A robot's hand turns on a stem in this housing, at the end of the forearm. Measured down from the gear motor's face, which has a 22 mm boss 2.5 mm high and four M3 threads on a 28 mm circle, two 12 × 21 × 5 mm bearings sit at 3 to 8 and 23 to 28 mm. The stem's set screw, 15.5 mm down, must be reached from the side, 165° round from the forearm's link. That link, 28 mm wide, lies flat 25 mm from the axis, ends 22 mm down, and has two M4 screws 6 mm down, ±7 mm from its middle. A cover with a 78.4 mm bore slips over the lower end and takes four radial M3 screws 26 mm down. Hand and load put some 70 N on a bearing; the motor gives 3 N m. Ten a year.

Stem and motor shaft must line up, so boss seat and bearing bore are turned in one aluminium piece, 30 mm long. Both bearings share a 21.02 mm bore. The lower one rests on a 2 mm lip and the upper one is bonded.

The body is 56 mm across, with a 78 mm rim, 8 mm high, at the foot. The rim centres the cover and gives its screws 7 mm of thread. Above it a flat is milled 25 mm from the axis for the link, with two M4 threads 7.5 mm deep.

The motor's screws run through the full length from below, in 3.4 mm holes. That leaves 1.8 mm of wall to the bearing bore. A 7 mm side hole for the set screw passes between two of them, so stem and motor can be seated first and clamped last.

The model, in OpenSCAD:

```openscad
// Wrist housing. About the gear motor's face. The set screw goes in through its side, once stem and motor are both seated.

$fn = 96;
EPS = 0.01;

CLEAR_M3 = 3.4;  // clearance hole
PITCH = [[3, 0.5], [4, 0.7]];
LEAD = 0.4;  // lead-in chamfer of seats and spigots
SLIP = 0.02;  // what a spigot is smaller than its bore
ARM_X = 292;
LARGE_LONG = 27;
ELBOW_X = 290;
LINK_SCREW_Y = 7;
LINK_SCREW_Z = -6;
LINK_X = ELBOW_X + LARGE_LONG;
WRIST_L = 30;
WRIST_D = 56;
WRIST_RIM = [78, 8];  // diameter, height
WRIST_BEARING = [12, 21, 5];  // bore, outer diameter, width
SET_SCREW_Z = -15.5;
GEAR_MOTOR_PCD = 28;
KEY_WAY = 7;  // the way to the stem's set screw
KEY_ANGLE = 165;

WRIST_BEARING_Z = 2 - WRIST_L;  // the lower bearing's underside, from the gear motor's face
WRIST_FLAT = LINK_X - ARM_X;
COVER_SCREWS = [45:90:315];

// The point at a distance from corner p on the way to corner q.
function toward(p, q, distance) =
    let (part = distance / norm([(q[0] - p[0]) / 2, q[1] - p[1]]))
    [p[0] + (q[0] - p[0]) * part, p[1] + (q[1] - p[1]) * part];

// The corners [diameter, z] of a turned outline; a third number chamfers its corner.
function chamfered(profile) =
    let (n = len(profile))
    [for (k = [0:n - 1])
        let (p = profile[k])
        each len(p) == 2 ? [p] : [
            toward(p, profile[(k + n - 1) % n], p[2]),
            toward(p, profile[(k + 1) % n], p[2])
        ]];

// The section is revolved about z.
module lathe(profile) {
    rotate_extrude($fn = 192)
        polygon([for (p = chamfered(profile)) [p[0] / 2, p[1]]]);
}

// A hole that starts at the origin and runs along z.
module drill(d, depth) {
    translate([0, 0, -EPS])
        cylinder(d = d, h = depth + EPS);
}

// Blind tapped hole, drilled three pitches deeper.
module tap(size, depth) {
    pitch = lookup(size, PITCH);
    drill(size, depth);
    drill(size - pitch, depth + 3 * pitch);
}

module wrist_body() {
    rim = WRIST_RIM;
    race = WRIST_BEARING[1];
    lathe([
        [22 + SLIP, 0, LEAD],
        [WRIST_D, 0, LEAD],
        [WRIST_D, rim[1] - WRIST_L],
        [rim[0], rim[1] - WRIST_L, LEAD],
        [rim[0], -WRIST_L, LEAD],
        [race - 3, -WRIST_L],
        [race - 3, WRIST_BEARING_Z],
        [race + SLIP, WRIST_BEARING_Z],
        [race + SLIP, -2.8, 0.3],
        [22 + SLIP, -2.8]
    ]);
}

difference() {
    wrist_body();

    // flat for the link
    translate([WRIST_FLAT, -WRIST_D, WRIST_RIM[1] - WRIST_L])
        cube([WRIST_D - WRIST_FLAT, 2 * WRIST_D, WRIST_L - WRIST_RIM[1] + EPS]);

    // gear motor screws
    for (angle = [45:90:315])
        rotate([0, 0, angle])
            translate([GEAR_MOTOR_PCD / 2, 0, 0])
                rotate([180, 0, 0])
                    drill(CLEAR_M3, WRIST_L + EPS);

    // way to the set screw
    translate([0, 0, SET_SCREW_Z])
        rotate([0, 90, KEY_ANGLE])
            drill(KEY_WAY, WRIST_D);

    // link screws
    for (s = [-1, 1])
        translate([WRIST_FLAT, s * LINK_SCREW_Y, LINK_SCREW_Z])
            rotate([0, -90, 0])
                tap(4, 7.5);

    // cover screws
    for (angle = COVER_SCREWS)
        rotate([0, 0, angle])
            translate([WRIST_RIM[0] / 2, 0, WRIST_RIM[1] / 2 - WRIST_L])
                rotate([0, -90, 0])
                    tap(3, 7);
}
```
